The enclosure of a side-mounted motor is open at one end, and this part closes it. Along is outward from the opening, across from the slide body's centre plane, height from the mounting face.

- Opening: cover and back plate end in one plane. Their outline reaches from 46.5 to 141 across and from 0.5 to 64.5 high, with a 5 mm corner radius at the top outer corner.
- Clinch nuts for M3 at 65 and 125 across, 58.8 high, and at 79 and 99 across, 9 high.
- Body: side wall 32 across, with a ledge out to 34 across from 4.5 to 10 high; under the ledge the wall is set back to 31.2 across. A T-slot for M3 square nuts runs along the wall, 53 high.
- The gap between enclosure and body should be closed too, and a tie to the T-slot should be possible.
- It comes off whenever the motor's screws are tightened.
- Nothing may reach the mounting face.
- 300 a year, visible from outside.

A flat panel with one fold does the job. It is laser-cut from 1.5 mm DC01, bent once and painted to match the enclosure.

The panel follows the cover's outline, with the same 5 mm corner, and stops 0.5 mm above the mounting face. Its lower rear part stands 1 mm proud of the outer wall. Four 3.4 mm holes meet the clinch nuts, so four screws from outside free it for service.

Toward the body the panel turns outward into a foot that lies flat on the side wall, 12 mm long and from 12 to 64.5 mm high. This closes the gap beside the body over that height. The foot reaches down this far because one that ended at 24 mm would leave a slit 3.3 mm wide and 14 mm high above the ledge. What stays open is the clearance round the ledge, 2 mm above it and 1.3 mm beside it, and the recess under it, 4.1 mm wide and up to 4.5 mm high. The wall's own grooves, the T-slot among them, run on behind the foot. A 4 by 8 mm slot in the foot lies over the T-slot, so a screw and square nut can tie the plate down where the user wants it.

Below the foot the panel ends at 35.3 mm across. That clears the body's ledge and gives the bend a free end.

The model, in CadQuery:

```python
"""Far end plate.

X runs along the slide's travel and into the enclosure: the opening is at x = -31.5, and outward is -X.
Y is the distance across and Z the height. In names and comments, top is the side farthest across,
front the highest side, and rear the side toward the mounting face."""

import cadquery as cq

CLEAR = {2: 2.2, 2.5: 2.9, 3: 3.4, 4: 4.5, 5: 5.5}
BODY_W = 64
BODY_H = 64
T_SLOT_Z = 53
BASE_CLEARANCE = 0.5  # the motor and its cover stand clear of the face that the body is bolted to
SHEET_T, COVER_R, TAB_R = 1.5, 5, 2.5  # radii are outside
COVER_X = -33
COVER_START = COVER_X + SHEET_T
COVER_TOP, COVER_FRONT, COVER_BACK = 141, BODY_H + BASE_CLEARANCE, BASE_CLEARANCE
RELIEF_Y = 46.5
BEND_RELIEF = 0.8
END_SCREW_Y = (65, 125)
FAR_END_SCREWS = [(y, COVER_FRONT - 5.7) for y in END_SCREW_Y] + [(y, COVER_BACK + 8.5) for y in (79, 99)]  # the rear pair leaves the way to the motor screws free
END_RIM, END_RIM_Z, END_LOW = 1, 27, BODY_W / 2 + TAB_R + BEND_RELIEF
END_FOOT_L, END_FOOT_Z, END_FOOT_R = 12, 12, 3  # the foot starts 2 above the body's ledge
END_FOOT_SLOT, END_FOOT_SLOT_IN = (4, 8, 1.6), 4.5

# From the front lower corner over the top, whose rear part stands proud, to the body's ledge.
end_plate_corners = [
    (END_LOW, COVER_FRONT),
    (COVER_TOP, COVER_FRONT),
    (COVER_TOP, END_RIM_Z + 1),
    (COVER_TOP + END_RIM, END_RIM_Z),
    (COVER_TOP + END_RIM, COVER_BACK),
    (END_LOW, COVER_BACK),
]
plate = (
    cq.Workplane("YZ", origin=(COVER_X, 0, 0))
    .polyline(end_plate_corners)
    .close()
    .extrude(SHEET_T)
    .edges("|X and >Z")
    .edges(">Y")
    .fillet(COVER_R)
    .edges("|X and <Z")
    .fillet(1)
)

sole, toe = BODY_W / 2, COVER_START - END_FOOT_L
foot = (
    cq.Workplane("XY", origin=(0, 0, END_FOOT_Z))
    .moveTo(toe, sole)
    .lineTo(COVER_START - TAB_R, sole)
    .tangentArcPoint((COVER_START, sole + TAB_R), relative=False)
    .lineTo(COVER_START, RELIEF_Y)
    .lineTo(COVER_X, RELIEF_Y)
    .lineTo(COVER_X, sole + TAB_R)
    .tangentArcPoint((COVER_START - TAB_R, sole + SHEET_T), relative=False)
    .lineTo(toe, sole + SHEET_T)
    .close()
    .extrude(COVER_FRONT - END_FOOT_Z)
    .edges("|Y and <X")
    .fillet(END_FOOT_R)
)

slot_w, slot_h, slot_r = END_FOOT_SLOT
slot = (
    cq.Workplane("XY")
    .box(slot_w, SHEET_T, slot_h)
    .edges("|Y")
    .fillet(slot_r)
    .translate((toe + END_FOOT_SLOT_IN, sole + SHEET_T / 2, T_SLOT_Z))
)
screw_holes = (
    cq.Workplane("YZ", origin=(COVER_X, 0, 0))
    .pushPoints(FAR_END_SCREWS)
    .circle(CLEAR[3] / 2)
    .extrude(SHEET_T)
)

result = plate.union(foot).cut(slot).cut(screw_holes)
```
